Design the inner end of a drone's detachable arm, which plugs into the body, 200 a year. The datum is the face that seats on the body's socket. Inward of it the socket offers a 27 mm bore, 19 mm deep, and two 3 mm pins that stand 11 mm proud on a 16.3 mm radius, 64° above and below the horizontal on one side. A union nut slides over the arm: M45 x 1 thread, clear inside to 43.9 mm, and a 3 mm lip with a 39 mm bore that pulls on the arm's end. Outward, a 28 x 32 mm octagonal carbon tube with 6 mm cut corners, rounded to 4 mm, starts at 14 mm, with M4 screws from above and below at 25 mm. A contact insert, 21 mm across with a flat 1.3 mm deep that faces the pins' side and has 4 mm corners, lies from 10.5 to 2.5 mm inside the socket, held by an M3 set screw on the flat. Its mate, 20.4 mm across with the same flat and corners, stands 8 mm high on the floor of the socket's bore. A 6 mm spring catch for the nut presses into the side away from the pins, at 7 mm. The joint must keep out drizzle while the arm lifts 93 N, 303 mm out.

The spigot takes the arm's whole bending moment, so the nut only has to pull. I turn the part from 7075-T6, then mill the octagon and drill the cross holes.

The spigot is 26.96 mm across and 18.5 mm long, 0.04 mm under the bore. A groove 24.6 mm across takes an O-ring of 1.5 mm cord, squeezed to 1.2 mm. That groove, over the 21 mm insert bore, is the weakest section: 28.6 N m / 685 mm³ = 42 MPa, far below what 7075-T6 bears.

The flange is 43.7 mm across, so it passes through the nut's thread and still catches the lip. Behind it the 31 x 35 mm sleeve, with rounded corners, just passes the 39 mm bore.

The pin holes are 3.1 mm wide and 12 mm deep, so the flange seats before the pins bottom. An 18 mm bore carries the wires through.

The model, in CadQuery:

```python
"""Coupling plug A. The seating face is z = 0; z runs outward along the arm, y is up, and the socket's pins lie toward +x."""

import math
import cadquery as cq

M4_CLEAR = 4.5
GLUE_GAP = 0.1
LEAD_IN = 0.5
TUBE = (28, 32, 6, 4)
SEAT = (TUBE[0] + 2 * GLUE_GAP, TUBE[1] + 2 * GLUE_GAP, 6.05, TUBE[3] + GLUE_GAP)
SLEEVE = (31, 35, 6.9, 2)
SPIGOT_D, SPIGOT_L, SPIGOT_PLAY = 27, 18.5, 0.04  # the spigot carries the arm's bending, the collar only draws it home
INSERT_D = 21
INSERT_L = 8
INSERT_FLAT = 1.3
INSERT_R = 4
WIRE_BORE = 18
INSERT_Z = INSERT_L - SPIGOT_L  # the pin insert's face: its pins end inside the spigot
INSERT_SCREW_Z = INSERT_Z + 2
GROOVE_D = 24.6
GROOVE_W = 2.1
GROOVE_Z = -4.5
KEY_D, KEY_L, KEY_R, KEY_DEPTH, KEY_PLAY = 3, 18, 16.3, 7, 0.1  # the keys meet the plug before the thread and the contacts do
KEY_HOLE = KEY_L - KEY_DEPTH + 1
KEY_ANGLES = {"A": (64, -64), "B": (64, 116)}  # by the arm's hand, A with the upper rotor anticlockwise: neither fits the other, or upside down
FLANGE_D, FLANGE_T = 43.7, 3
PLUG_L, PLUG_DEPTH, PLUG_BOLT = 41, 27, 25
COLLAR_LIP = 3
CATCH_D = 6
CATCH_PIN = 4
CATCH_LAP = 1
CATCH_Z = FLANGE_T + COLLAR_LIP + CATCH_PIN / 2 - CATCH_LAP
CATCH_BORE = CATCH_D - 0.03


def octagon(size, z, length):
    width, height, cut, radius = size
    return (
        cq.Workplane("XY", origin=(0, 0, z))
        .rect(width, height)
        .extrude(length)
        .edges("|Z")
        .chamfer(cut)
        .edges("|Z")
        .fillet(radius)
    )


def dee(diameter, z, length):
    """A circle with a flat toward +x: the outline of a contact insert or its seat."""
    radius = diameter / 2
    flat = radius - INSERT_FLAT
    half = math.sqrt(radius**2 - flat**2)
    return (
        cq.Workplane("XY", origin=(0, 0, z))
        .moveTo(flat, half)
        .threePointArc((-radius, 0), (flat, -half))
        .close()
        .extrude(length)
        .edges("|Z")
        .fillet(INSERT_R)
    )


def key_spots(hand):
    return [(KEY_R * math.cos(math.radians(angle)), KEY_R * math.sin(math.radians(angle))) for angle in KEY_ANGLES[hand]]


hand = "A"

spigot = (SPIGOT_D - SPIGOT_PLAY) / 2
plug = (
    cq.Workplane("XZ")
    .polyline([(0, -SPIGOT_L), (spigot - LEAD_IN, -SPIGOT_L), (spigot, LEAD_IN - SPIGOT_L), (spigot, 0), (FLANGE_D / 2, 0), (FLANGE_D / 2, FLANGE_T), (0, FLANGE_T)])
    .close()
    .revolve(360, (0, 0, 0), (0, 1, 0))
    .union(octagon(SLEEVE, FLANGE_T, PLUG_L - FLANGE_T))
)
groove = (
    cq.Workplane("XZ")
    .moveTo(GROOVE_D / 2 + 1, GROOVE_Z)
    .rect(2, GROOVE_W)
    .revolve(360, (0, 0, 0), (0, 1, 0))
)
plug = (
    plug.cut(groove)
    .cut(octagon(SEAT, PLUG_L - PLUG_DEPTH, PLUG_DEPTH))
    .cut(dee(INSERT_D, -SPIGOT_L, SPIGOT_L + INSERT_Z + INSERT_L))
)
for end in (">Z", "<Z"):
    plug = plug.faces(end).wires(cq.selectors.LengthNthSelector(0)).edges().chamfer(LEAD_IN)

wire_bore = cq.Workplane("XY", origin=(0, 0, -SPIGOT_L)).circle(WIRE_BORE / 2).extrude(SPIGOT_L + PLUG_L)
keys = cq.Workplane("XY").pushPoints(key_spots(hand)).circle((KEY_D + KEY_PLAY) / 2).extrude(KEY_HOLE)
insert_screw = cq.Workplane("YZ", origin=(0, 0, INSERT_SCREW_Z)).circle(1.5).extrude(SPIGOT_D)
bolt = cq.Workplane("XZ", origin=(0, 0, PLUG_BOLT)).circle(M4_CLEAR / 2).extrude(SLEEVE[1] / 2, both=True)
catch = cq.Workplane("YZ", origin=(0, 0, CATCH_Z)).circle(CATCH_BORE / 2).extrude(-SLEEVE[0] / 2)

result = plug.cut(wire_bore).cut(keys).cut(insert_screw).cut(bolt).cut(catch)
```
